A bench vacuum pump's front housing carries motor, crank and head; 10,000 are needed yearly, wiped with ethanol. From the front cover's seam (x) and bench (z), its shaft at z 68 takes a 35×11 mm bearing at x 71 (432 N), a 90.09 mm air-cooled stator from x 88, keyed below, and the rear housing at x 122, screwed at y ±38, z 156.5 and y ±36, z 25. The head at x 58 stacks a 92 mm diaphragm at z 150, a 95.6 mm valve plate at z 151.8, with a 6 mm lug at x 78, y −43, and a cover at z 167.5 with M5 screws 75 mm apart and a 3 mm pin at x 79.5, y 46.5; a 12.6 mm inlet with 2.6×20×13.8 mm key sits at z 160.5, a 10.8 mm outlet pipe at z 159.5, handle pivots at x 93.5, y ±48.8, z 161 share 300 N, feet sit at x 17, y ±37, and the front cover hooks at y ±30, with a screw from below at x 7, y 0.

Bearing, stator and head must stay in line, so one piece holds all three. I die-cast it in A380 along the shaft, with slides for the collar and the pivot holes; 10,000 a year pay for that die. Draft thickens the side walls from 2.5 to 4.4 mm. Bearing and stator seats are bored from the same end.

The stator has 0.09 mm of interference in its 90 mm bore. Aluminium grows about 11 × 10⁻⁶ per kelvin more than steel, so the grip is gone after 0.09/(90 × 11 × 10⁻⁶) = 91 K of warming. A hole below therefore takes a 3 mm pin for the stator's keyway. Two channels above the stator and four 16 mm vents round the bearing pass the cooling air.

The diaphragm's recess lies 1.8 mm below the valve plate's ledge, so metal sets the rubber's squeeze. The inlet's slot is open at the top, so plate and inlet drop in together.

The part in CadQuery (millimetres):

```python
"""Front housing."""

import math
import cadquery as cq

SEAM_X = 122
HALF_W, BOTTOM_Z, TOP_Z, CORNER_R = 56, 8, 152, 4
BAND, BAND_Z, BAND_RAMP = 1.5, (24.5, 135.5), 4  # the raised band along each side
WALL, FLANGE = 2.5, 4
FRONT_CROWN = 0.7
DRAFT, CORE_DRAFT = 0.6, 0.9
STOCK = 0.4  # left on cast faces that are machined
LEAD_IN = 0.6  # chamfer at the mouth of each bored seat
DUCT_R = 9
DUCT_D = 12.6
TIE_R = 5.6
TIE_LEAD = 8
TOP_TIES = [(y, 156.5) for y in (-38, 38)]
LOW_TIES = [(y, 25) for y in (-36, 36)]
FRONT_FOOT_X = 17
FOOT_Y = 37
RAIL_Z = 14
HEAD_X, HEAD_R, HEAD_CORNER_R, HEAD_PITCH = 58, 54, 6, 75
COLLAR_Z, SIDE_BOSS_D, SIDE_BOSS_Z = 167.5, 16.5, 159
HEAD_SCREWS = [(x, y) for x in (-HEAD_PITCH / 2, HEAD_PITCH / 2) for y in (-HEAD_PITCH / 2, HEAD_PITCH / 2)]
ROOF_Z, SEAT_Z, WELL_R, CHAMBER_R = 148.5, 150, 48, 42
PLATE_LUG, PLATE_LUG_D, LID_PIN = (20, -43), 6, (21.5, 46.5)  # valve plate and cover each fit one way only
PIN_D = 3
LID_PIN_L = 10
LID_PIN_PROUD = 2
PORT_Z, OUTLET_Z = 160.5, 159.5
AXIS_Z = 68
DIAPHRAGM_T = 1.8
RIM_R = 46
FRONT_BEARING = (15, 35, 11)
STACK_X = 88
STATOR_D = 90
BEARING_PRESS = 0.02
KEY_X = 118.8
AIRWAY_R, AIRWAY, AIRWAY_ANGLE = 46, (14, 22), 50
FRONT_BEARING_X = 71
FRONT_CUP_X = 69.5
CUP_R = 49
VENT_R, VENT_D = 31.5, 16
HOOK_X, HOOK_Y, HOOK_Z, HOOK_W, HOOK_GROOVE, GROOVE_CUTTER = 9.8, 30, ROOF_Z - 0.4, 10, (4, 1.1), 25
GRILLE_SCREW_X = 7
PIVOT_X = 93.5
PIVOT_Z = 161
LUG_Y = 48.8
NECK_D = 12.6
KEY_PLATE_X, KEY_PLATE, KEY_PLAY, KEY_SLOT_W = 7.5, (2.6, 20, 13.8), 0.1, 4.76


def across(x):
    """The plane across the shaft at x; its own axes are y and z."""
    return cq.Workplane("YZ", origin=(x, 0, 0))


def rounded(section, radius):
    """The section's outlines with every corner rounded."""
    faces = [cq.Face.makeFromWires(outline) for outline in section.vals()]
    return section.newObject([face.fillet2D(radius, face.Vertices()).outerWire() for face in faces])


def drafted(section, depth, draft):
    """The section's outlines drawn out by depth, narrowing by the draft."""
    way = cq.Location(section.plane.zDir * depth)
    inset = abs(depth) * math.tan(math.radians(draft))
    solids = []
    for outline in section.vals():
        end = outline.offset2D(-inset, "intersection")[0].moved(way)
        solids.append(cq.Solid.makeLoft([outline, end]).clean())
    return section.newObject(solids)


def turned(*points):
    """A body of revolution about z through (r, z) points; a third number rounds that corner."""
    section = cq.Sketch().polygon([p[:2] for p in (*points, points[0])])
    for r, z, radius in (p for p in points if len(p) == 3):
        section = section.reset().vertices(cq.selectors.NearestToPointSelector((r, z, 0))).fillet(radius)
    return cq.Workplane("XZ").placeSketch(section.reset()).revolve(360, (0, 0, 0), (0, 1, 0))


def placed(body, places):
    """The body at each of a workplane's points."""
    return places.eachpoint(lambda place: body.val().moved(place), True)


def cored(plane, spots, d, depth, draft=1.5):
    """Tapered core pins, d across on the plane."""
    tip_r = d / 2 - abs(depth) * math.tan(math.radians(draft))
    return placed(turned((0, 0), (d / 2, 0), (tip_r, depth), (0, depth)), plane.pushPoints(spots))


def drilled(d, depth, thread=0, tapped=0):
    """A drilled hole down from z = 0, with its point, and its thread at the major diameter."""
    mouth = [(thread / 2, 0), (thread / 2, -tapped), (d / 2, -tapped)] if thread else [(d / 2, 0)]
    return turned((0, 0), *mouth, (d / 2, -depth), (0, -depth - 0.3 * d))


def bored(d, depth, lead=LEAD_IN):
    """A seat down from z = 0, with its lead-in."""
    return turned((0, 0), (d / 2 + lead, 0), (d / 2, -lead), (d / 2, -depth), (0, -depth))


M4_TIE = (3.3, 20, 4, 18)
M4_PIVOT = (3.3, 7.4, 4, 6.3)
M5_HEAD = (4.2, 11.5, 5, 9.5)
PIVOTS = cq.Workplane("XY").pushPoints(
    [cq.Location((PIVOT_X, side * LUG_Y, PIVOT_Z), (1, 0, 0), -90 * side) for side in (-1, 1)]
)
ON_AXIS = [(0, AXIS_Z)]  # the shaft's place on a plane across it


def case_outline(x, grow=0.0):
    low, high = BAND_Z
    side = [(HALF_W, BOTTOM_Z), (HALF_W, low), (HALF_W + BAND, low + BAND_RAMP), (HALF_W + BAND, high - BAND_RAMP), (HALF_W, high), (HALF_W, TOP_Z)]
    outline = across(x).polyline([*side, *[(-y, z) for y, z in reversed(side)]]).close()
    if grow:
        outline = outline.newObject(outline.val().offset2D(grow, "intersection"))
    return rounded(outline, CORNER_R + max(grow, -1))


def head_outline(z, grow=0.0):
    half, bulge = HEAD_PITCH / 2, HEAD_R - HEAD_PITCH / 2
    side_r = (half**2 + bulge**2 - HEAD_CORNER_R**2) / (2 * (bulge - HEAD_CORNER_R))
    reach = (side_r + grow) / (side_r - HEAD_CORNER_R)
    far, near = HEAD_R - side_r + (half + side_r - HEAD_R) * reach, half * reach  # where a side meets its corner
    side, corner = HEAD_R + grow, half + (HEAD_CORNER_R + grow) * math.sqrt(0.5)
    return (
        cq.Workplane("XY", origin=(HEAD_X, 0, z))
        .moveTo(far, -near)
        .threePointArc((side, 0), (far, near))
        .threePointArc((corner, corner), (near, far))
        .threePointArc((0, side), (-near, far))
        .threePointArc((-corner, corner), (-far, near))
        .threePointArc((-side, 0), (-far, -near))
        .threePointArc((-corner, -corner), (-near, -far))
        .threePointArc((0, -side), (near, -far))
        .threePointArc((corner, -corner), (far, -near))
        .close()
    )


def shell(x0, parting, x1, crown):
    """A housing's outside: it swells by crown toward the die's parting."""
    front, back = [
        drafted(case_outline(parting, crown), end - parting, math.degrees(math.atan(crown / abs(end - parting))))
        for end in (x0, x1)
    ]
    return front.union(back)


def ridges(x, depth, grow=0.0):
    """The outlet duct and the two screw bosses that lie on the top."""
    bodies = []
    foot = TOP_Z - 1.5
    for y, z, r in [(0, COLLAR_Z - DUCT_R - 0.3, DUCT_R), *[(y, z, TIE_R) for y, z in TOP_TIES]]:
        r += grow
        section = (
            across(x)
            .moveTo(y - r, z)
            .lineTo(y - r, foot)
            .lineTo(y + r, foot)
            .lineTo(y + r, z)
            .threePointArc((y, z + r), (y - r, z))
            .close()
        )
        bodies += drafted(section, depth, DRAFT).vals()
    return cq.Workplane("XY").newObject(bodies)


def airways(x, depth, grow=0.0):
    """Two channels lead the cooling air from the end turns along the stator's back."""
    section = (
        across(x)
        .center(0, AXIS_Z)
        .polarArray(AIRWAY_R, AIRWAY_ANGLE, 180 - 2 * AIRWAY_ANGLE, 2)
        .rect(AIRWAY[0] + 2 * grow, AIRWAY[1] + 2 * grow)
    )
    return drafted(rounded(section, 2.5 + grow), depth, CORE_DRAFT)


def room(mouth, floor, cup_end):
    """The space that a housing's core leaves between its open end, the flange and the motor cup."""
    depth = floor - mouth
    space = drafted(case_outline(mouth, -WALL), depth, CORE_DRAFT).faces(">X").edges().fillet(1)
    # rails for the feet
    rails = across(floor).pushPoints([(-FOOT_Y, BOTTOM_Z), (FOOT_Y, BOTTOM_Z)]).rect(8 + depth / 50, 2 * (RAIL_Z - BOTTOM_Z) + depth / 50)
    space = space.cut(drafted(rounded(rails, 3), -depth, DRAFT))
    # webs from the cup to the walls
    for web in (
        across(floor).pushPoints(ON_AXIS).rect(2 * HALF_W, 4),
        across(floor).pushPoints([(0, (AXIS_Z + BOTTOM_Z) / 2)]).rect(5, AXIS_Z - BOTTOM_Z),
    ):
        space = space.cut(drafted(web, cup_end - floor + 4, CORE_DRAFT))
    cup = turned((0, floor), (CUP_R + 1.5, floor), (CUP_R, floor - 1.5), (CUP_R - 0.8, cup_end, 4), (0, cup_end))
    return space.cut(placed(cup, across(0).pushPoints(ON_AXIS))).cut(airways(floor, cup_end - floor, WALL))


def air_windows(x, depth):
    windows = cored(across(x), [(-47, 110), (47, 110), (-45.5, 33), (45.5, 33)], 9, depth, 2)
    return windows.add(drafted(rounded(across(x).pushPoints([(0, 133)]).rect(82, 24), 5), depth, 2))


def cup_vents(x, depth):
    return cored(across(x), [(y, AXIS_Z + z) for y, z in ((VENT_R, 0), (0, VENT_R), (-VENT_R, 0), (0, -VENT_R))], VENT_D, depth, 2)


def front_room():
    # a thicker roof bears the diaphragm's seat
    roof = cq.Workplane("XY", origin=(0, 0, ROOF_Z)).transformed(rotate=(0, DRAFT, 0)).rect(400, 400).extrude(20)
    return (
        room(0, SEAM_X - FLANGE, FRONT_CUP_X)
        .cut(roof)
        .cut(cored(across(FRONT_CUP_X), ON_AXIS, 43, FRONT_BEARING_X - 3 - FRONT_CUP_X, 2))
        .cut(cored(across(SEAM_X - FLANGE), LOW_TIES, 9.4, -19, 1.5))
    )


def well():
    """The collar's inside, which a slide forms from above, with the notch for the valve plate's lug and the open slot for the inlet."""
    top, ledge, r = COLLAR_Z + STOCK, SEAT_Z + DIAPHRAGM_T, NECK_D / 2 + 0.25
    mouth = cq.Workplane("XY", origin=(HEAD_X, 0, top))
    corners = [spot for a in (-42, 42) for b in (-30.5, 30.5) for spot in ((a, b), (b, a))]
    slot = (
        across(HEAD_X - HEAD_R - 1.4)
        .moveTo(-r, PORT_Z)
        .lineTo(-r - 0.2, top)
        .lineTo(r + 0.2, top)
        .lineTo(r, PORT_Z)
        .threePointArc((0, PORT_Z - r), (-r, PORT_Z))
        .close()
        .extrude(10)
    )
    return (
        turned((0, top), (WELL_R + 0.45, top), (WELL_R, ledge + STOCK), (RIM_R - 0.3, ledge + STOCK), (RIM_R - 0.5, SEAT_Z + STOCK), (CHAMBER_R + 1.3, SEAT_Z + STOCK),
               (CHAMBER_R - 2, SEAT_Z - 0.6), (CHAMBER_R - 2.2, SEAT_Z - 5), (0, SEAT_Z - 5))
        .translate((HEAD_X, 0, 0))
        .union(cored(mouth, HEAD_SCREWS, 3.8, -14))
        .union(cored(mouth, corners, 3.4, -13, 1))  # pins that core out the corners
        .union(cored(mouth, [PLATE_LUG], PLATE_LUG_D + 1.4, ledge - 0.3 - top))
        .union(slot)
    )


def pivot_pins():
    return placed(turned((0, -6.5), (1.3, -6.5), (1.45, 0.5), (4, 0.5), (4, 40), (0, 40)), PIVOTS)


def front_casting():
    face, seat_r, hub_r = SEAM_X + STOCK, STATOR_D / 2 - STOCK, FRONT_BEARING[1] / 2 - STOCK
    housing = shell(0, HEAD_X, face, FRONT_CROWN)
    housing = housing.union(head_outline(TOP_Z - 2).extrude(COLLAR_Z + STOCK - TOP_Z + 2))
    # the blend at the collar's foot
    housing = housing.union(head_outline(TOP_Z - 2, 1.2).extrude(2.8))
    housing = housing.union(head_outline(TOP_Z + 0.8, 1.2).extrude(2.5, taper=30))
    housing = housing.union(
        cq.Workplane("XZ", origin=(HEAD_X, 0, SIDE_BOSS_Z)).circle(SIDE_BOSS_D / 2).extrude(HALF_W, both=True)
    )
    # the handle's lugs
    inner, outer = HEAD_PITCH / 2 - 6, LUG_Y + 0.15
    low, high = PIVOT_Z - 2.2 - 8.3, PIVOT_Z - 2.2 + 8.3
    for side in (-1, 1):
        lug = (
            across(PIVOT_X - 13)
            .moveTo(side * inner, low)
            .lineTo(side * (outer - 1), low)
            .tangentArcPoint((side, 1))
            .lineTo(side * outer, high - 1)
            .tangentArcPoint((-side, 1))
            .lineTo(side * inner, high)
            .close()
        )
        housing = housing.union(drafted(lug, 19.5, DRAFT))
    housing = housing.union(ridges(PIVOT_X, face - PIVOT_X, 0.15))
    housing = housing.cut(front_room()).cut(well()).cut(pivot_pins())
    inside, hub = FRONT_CUP_X + 3.5, FRONT_BEARING_X + FRONT_BEARING[2]
    motor = turned((0, face), (seat_r, face), (seat_r - 0.6, STACK_X + STOCK), (42.5, STACK_X + STOCK), (42, inside, 1.5), (21.5, inside, 1), (21.2, hub), (hub_r, hub),
                   (hub_r - 0.3, FRONT_BEARING_X + STOCK), (14.5, FRONT_BEARING_X + STOCK), (14.3, FRONT_BEARING_X - 3), (0, FRONT_BEARING_X - 3))
    housing = housing.cut(placed(motor, across(0).pushPoints(ON_AXIS)))
    housing = housing.cut(cup_vents(inside, -3.5)).cut(airways(face, inside - face))
    housing = housing.cut(air_windows(face, -FLANGE - STOCK))
    for d, depth in ((5, TIE_LEAD + STOCK), (3.5, M4_TIE[1])):  # a clear lead, then the hole to be tapped
        housing = housing.cut(cored(across(face), TOP_TIES + LOW_TIES, d, -depth))
    housing = housing.cut(cored(across(PIVOT_X + 6.5), [(side * (LUG_Y - 3.4), PIVOT_Z - 5.4) for side in (-1, 1)], 3.6, -10))  # cores out the lugs
    return housing.cut(cored(across(face), [(0, OUTLET_Z)], DUCT_D, -20, CORE_DRAFT))


housing = front_casting()
housing = housing.cut(across(SEAM_X).rect(400, 400).extrude(10))
housing = housing.cut(cq.Workplane("XY", origin=(0, 0, COLLAR_Z)).rect(400, 400).extrude(10))
for r, z in ((RIM_R, SEAT_Z), (WELL_R, SEAT_Z + DIAPHRAGM_T)):  # a recess centres the diaphragm; the valve plate seats on the ledge round it
    housing = housing.cut(cq.Workplane("XY", origin=(HEAD_X, 0, z)).circle(r).extrude(2))
housing = housing.cut(  # for the inlet fitting's key plate
    cq.Workplane("XY", origin=(KEY_PLATE_X - KEY_PLAY + KEY_SLOT_W / 2, 0, COLLAR_Z))
    .slot2D(KEY_PLATE[1] + KEY_SLOT_W, KEY_SLOT_W, 90)
    .extrude(-KEY_PLATE[2] - 2 * KEY_PLAY)
)
housing = housing.cut(placed(bored(STATOR_D, SEAM_X - STACK_X), across(SEAM_X).pushPoints(ON_AXIS)))
housing = housing.cut(
    placed(bored(FRONT_BEARING[1] - BEARING_PRESS, FRONT_BEARING[2]), across(FRONT_BEARING_X + FRONT_BEARING[2]).pushPoints(ON_AXIS))
)
collar = cq.Workplane("XY", origin=(HEAD_X, 0, COLLAR_Z))
housing = housing.cut(placed(drilled(*M5_HEAD), collar.pushPoints(HEAD_SCREWS)))
housing = housing.cut(placed(drilled(PIN_D, LID_PIN_L - LID_PIN_PROUD), collar.pushPoints([LID_PIN])))
housing = housing.cut(placed(drilled(*M4_TIE), across(SEAM_X).pushPoints(TOP_TIES + LOW_TIES)))
housing = housing.cut(  # for the front cover's hooks
    across(HOOK_X)
    .pushPoints([(side * HOOK_Y, HOOK_Z + HOOK_GROOVE[1] - GROOVE_CUTTER / 2) for side in (-1, 1)])
    .slot2D(HOOK_W + GROOVE_CUTTER, GROOVE_CUTTER)
    .extrude(HOOK_GROOVE[0])
)
housing = housing.cut(placed(drilled(*M4_PIVOT), PIVOTS))
housing = housing.cut(placed(cq.Workplane("XY").circle(2).extrude(1), PIVOTS))
housing = housing.cut(
    cq.Workplane("XY").pushPoints([(FRONT_FOOT_X, -FOOT_Y), (FRONT_FOOT_X, FOOT_Y)]).circle(2).extrude(RAIL_Z + 2)
)
for x, d in ((KEY_X, PIN_D), (GRILLE_SCREW_X, 3.3)):
    housing = housing.cut(cq.Workplane("XY", origin=(x, 0, 0)).circle(d / 2).extrude(AXIS_Z - STATOR_D / 2 + 1))

result = housing
```
